Radio receiver and video transmitter need a tied-down place at the back of a racing quadcopter. At full thrust they press with less than 4 N. The shelf for them spans two 1.5 mm walls with inner faces 25 mm apart, held at that distance by spacers elsewhere. Along the shelf's line each wall has three slots, 7.15 × 1.65 mm, at 0 and ±17 mm. The transmitter runs hot and needs air from below, and ties must be able to pass round it. The shelf is caught when the walls close, without screws. Production is 500 a year.

Air and ties matter more here than strength, so about half of the shelf is open. Two 17 mm square windows leave a 4 mm bar across the middle, about 4 mm along each side and 4.5 mm at the ends. Ties loop round the middle bar or the ends, but not round the sides, which lie tight against the walls. If the middle bar took all 4 N, it would see 25 N mm / 1.5 mm³ = 17 MPa, which phenolic laminate 1.5 mm thick carries easily.

The shelf is 47 mm long, enough to hold the outer tabs with 3 mm of shoulder beyond them. Six tabs, 7 mm long, end flush with the walls' outer faces. The body is 25.1 mm wide, so the walls grip it, and round reliefs beside each tab let the shoulders seat.

Tab ends have a 0.4 mm lead-in on both faces. The lower one is cut first, and the sheet is then turned over for the routing.

The part in FreeCAD (millimetres):

```python
"""Tail shelf."""

import FreeCAD as App
import Part
from FreeCAD import Vector

SHEET_T = 1.5
PINCH = 0.1  # the shelf is this much wider than the spacers between the walls are long, so that the walls squeeze it
TAB_LEAD = 0.4  # lead-in on all four sides of a tab's end
RELIEF_R = 0.8  # corner relief of tabs and slots, for a 1.5 cutter
CROSS_POST_L = 25
X_SIDE = CROSS_POST_L / 2
X_GUARD = X_SIDE + SHEET_T
X_SHOULDER = X_SIDE + PINCH / 2
SHELF_TABS = (-17, 0, 17)
SHELF_TAB_L = 7
SHELF_L = 47
SHELF_WINDOW, SHELF_WINDOW_Y = (17, 17, 2), 10.5
SIGNS = (-1, 1)


def tab(y, length):
    """The outline of a tab on the +x side, from its lower to its upper root."""
    low, high = y - length / 2, y + length / 2
    return Part.makePolygon([
        Vector(X_SHOULDER, low, 0),
        Vector(X_GUARD - TAB_LEAD, low, 0),
        Vector(X_GUARD, low + TAB_LEAD, 0),
        Vector(X_GUARD, high - TAB_LEAD, 0),
        Vector(X_GUARD - TAB_LEAD, high, 0),
        Vector(X_SHOULDER, high, 0),
    ]).Edges


def relief(y):
    """Round notch beside a tab, which lets the shoulder seat."""
    return Part.Arc(
        Vector(X_SHOULDER, y - RELIEF_R, 0),
        Vector(X_SHOULDER - RELIEF_R, y, 0),
        Vector(X_SHOULDER, y + RELIEF_R, 0),
    ).toShape()


def side(places, length):
    """The +x side of the plate, with its tabs and reliefs, from -y to +y."""
    edges = []
    start = Vector(X_SHOULDER, -SHELF_L / 2, 0)
    beside = length / 2 + RELIEF_R
    for y in places:
        edges.append(Part.makeLine(start, Vector(X_SHOULDER, y - beside - RELIEF_R, 0)))
        edges.append(relief(y - beside))
        edges += tab(y, length)
        edges.append(relief(y + beside))
        start = Vector(X_SHOULDER, y + beside + RELIEF_R, 0)
    edges.append(Part.makeLine(start, Vector(X_SHOULDER, SHELF_L / 2, 0)))
    return edges


def bevelled(span):
    """The section through a plate's tabs, with their ends bevelled on both faces."""
    x = span / 2
    points = [
        (-x + TAB_LEAD, 0),
        (x - TAB_LEAD, 0),
        (x, TAB_LEAD),
        (x, SHEET_T - TAB_LEAD),
        (x - TAB_LEAD, SHEET_T),
        (-x + TAB_LEAD, SHEET_T),
        (-x, SHEET_T - TAB_LEAD),
        (-x, TAB_LEAD),
    ]
    points.append(points[0])
    return Part.Face(Part.makePolygon([Vector(px, -SHELF_L, pz) for px, pz in points]))


def window(y):
    """A window through the plate, with rounded corners."""
    width, length, radius = SHELF_WINDOW
    box = Part.makeBox(width, length, SHEET_T, Vector(-width / 2, y - length / 2, 0))
    corners = [e for e in box.Edges if abs(e.BoundBox.ZLength - SHEET_T) < 0.01]
    return box.makeFillet(radius, corners)


right = side(SHELF_TABS, SHELF_TAB_L)
left = [e.rotated(Vector(0, 0, 0), Vector(0, 0, 1), 180) for e in right]
ends = [
    Part.makeLine(Vector(s * X_SHOULDER, s * SHELF_L / 2, 0), Vector(-s * X_SHOULDER, s * SHELF_L / 2, 0))
    for s in SIGNS
]
outline = Part.Wire(right + [ends[1]] + left + [ends[0]])

shelf = Part.Face(outline).extrude(Vector(0, 0, SHEET_T))
shelf = shelf.common(bevelled(2 * X_GUARD).extrude(Vector(0, 2 * SHELF_L, 0)))
shelf = shelf.cut([window(s * SHELF_WINDOW_Y) for s in SIGNS])

result = shelf.removeSplitter()
Part.show(result)
```
